In a drone's arm hinge, two of these face away from each other with a spring between them. Each clicks into notches in one arm and holds it open or folded. Datum: pin axis, z 0 at the notched face.

- Pin: 3.96 mm, running through.
- Spring: 7.6 mm outside, 48 N at 6.3 mm between the two cams, 9 mm free.
- Guide, fixed to the body: a slot 7.95 mm round with two opposite keyways 4.55 mm wide out to 9.9 mm across. The plate is 2.6 mm thick and begins 0.3 mm from the upper arm's notched face, with prongs beyond it that end 0.6 mm from the lower arm's.
- Notches: radial, 0.7 mm deep, flanks about 37° at mid-length, out to radius 4.9 mm.
- At rest the cam sits 0.23 mm up a flank.
- About 0.2 N·m turns the arm. The cam must slide freely and not turn.
- During assembly the free spring pushes the stack apart; the cam must stay in its guide.
- 200,000 a year.

Sliding under load against a glass-filled arm calls for acetal, which runs well with a little grease. At this number it is moulded, parted at the foot of the lobes.

Two lobes 0.7 mm high match the notches and point at the pin, so they bear along their whole length.

The body is a disc only 1.4 mm thick, which carries the spring. The turning load goes into two keys 4.4 mm wide. At 0.2 N·m each takes about 23 N, so they need length: they reach back 3.9 mm, outside the spring. That also keeps them over 1 mm deep in the plate while the spring is free.

They cannot be longer at will. Between the two cams the key tips stand 1.3 mm apart, and each cam backs off 0.47 mm when its arm passes the lobes, so the tips never meet.

The bore has 0.1 mm more than the nominal 4 mm, which leaves 0.14 mm on the pin for sliding. Along the keys the guide leaves over 0.2 mm, so there the pin centres the cam; the guide keeps it from turning.

CAD program (build123d, mm):

```python
"""Detent cam. Its two keys carry the lobes in front, and reach back along the spring.

z 0 is the foot of the lobes, which rise toward +z; at rest it stands 0.23 mm off the notched face.
"""

import math
from build123d import *

DRAFT = 1  # on walls
BOSS_DRAFT = 0.6  # on bosses, ribs and bores
LEAD_IN = 0.3
PIN_BORE = 4
CAM_R = 3.75
CAM_THICK = 1.4
KEY_WIDTH = 4.4
KEY_LENGTH = 3.9
LOBE_HEIGHT, LOBE_FOOT, LOBE_TIP, LOBE_FROM, LOBE_TO = 0.7, 3, 0.5, 2.4, 4.8  # the widths at radius LOBE_TO, just beyond the lobe's end; the flanks rise about 37 degrees at mid-length
SPRING_D = 7.6


def tan(degrees):
    return math.tan(math.radians(degrees))


class Post(BasePartObject):
    """A drafted boss, or the hole that a core pin leaves: d across at the height tip, wider toward the height root."""

    def __init__(self, d, root, tip, draft=BOSS_DRAFT, mode=Mode.ADD):
        way = Plane((0, 0, root), z_dir=(0, 0, tip - root))
        super().__init__(Solid.make_cone(d / 2 + abs(tip - root) * tan(draft), d / 2, abs(tip - root), way), mode=mode)


class Block(BasePartObject):
    """A drafted block or pocket with corner radius r: width x length at the height tip, wider toward the height root."""

    def __init__(self, width, length, r, root, tip, draft=DRAFT, mode=Mode.ADD):
        with BuildPart(mode=Mode.PRIVATE) as block:
            for z in (root, tip):
                grown = abs(tip - z) * tan(draft)
                with BuildSketch(Plane.XY.offset(z)):
                    if r:
                        RectangleRounded(width + 2 * grown, length + 2 * grown, r + grown)
                    else:
                        Rectangle(width + 2 * grown, length + 2 * grown)
            loft(ruled=True)
        super().__init__(block.part, mode=mode)


class Bore(BasePartObject):
    """A straight hole between two heights."""

    def __init__(self, d, low, high, mode=Mode.SUBTRACT):
        super().__init__(Solid.make_cylinder(d / 2, high - low, Plane.XY.offset(low)), mode=mode)


def lobe(start=LOBE_FROM, end=LOBE_TO):
    """One lobe of a cam, on z = 0 and along x, with flanks that point at the pin; a longer one cuts a notch."""
    with BuildPart() as ridge:
        for along in (start, end):
            foot, tip = (width / 2 * along / LOBE_TO for width in (LOBE_FOOT, LOBE_TIP))
            with BuildSketch(Plane.YZ.offset(along)):
                Polygon((-foot, 0), (foot, 0), (tip, LOBE_HEIGHT), (-tip, LOBE_HEIGHT), align=None)
        loft(ruled=True)
    return ridge.part


def cam_slot(inset, root, tip):
    """The cam's body, a round middle and two keys; inset widens it."""
    with BuildPart() as slot:
        Post(2 * (LOBE_TO + inset), root, tip)
        Block(20, KEY_WIDTH + inset, 0, root, tip, BOSS_DRAFT, mode=Mode.INTERSECT)
        Post(2 * (CAM_R + 1.5 * inset), root, tip)
    return slot.part


with BuildPart() as cam:
    add(cam_slot(0, 0, -KEY_LENGTH))
    chamfer(cam.edges().group_by(Axis.Z)[0], LEAD_IN)
    Post(SPRING_D + 0.2, -KEY_LENGTH, -CAM_THICK, mode=Mode.SUBTRACT)
    with PolarLocations(0, 2):
        add(lobe(LOBE_FROM, LOBE_TO - 0.25))
    Bore(PIN_BORE + 0.1, -5, 5)
    Post(PIN_BORE, 0, -LEAD_IN, draft=45, mode=Mode.SUBTRACT)

result = cam.part
```
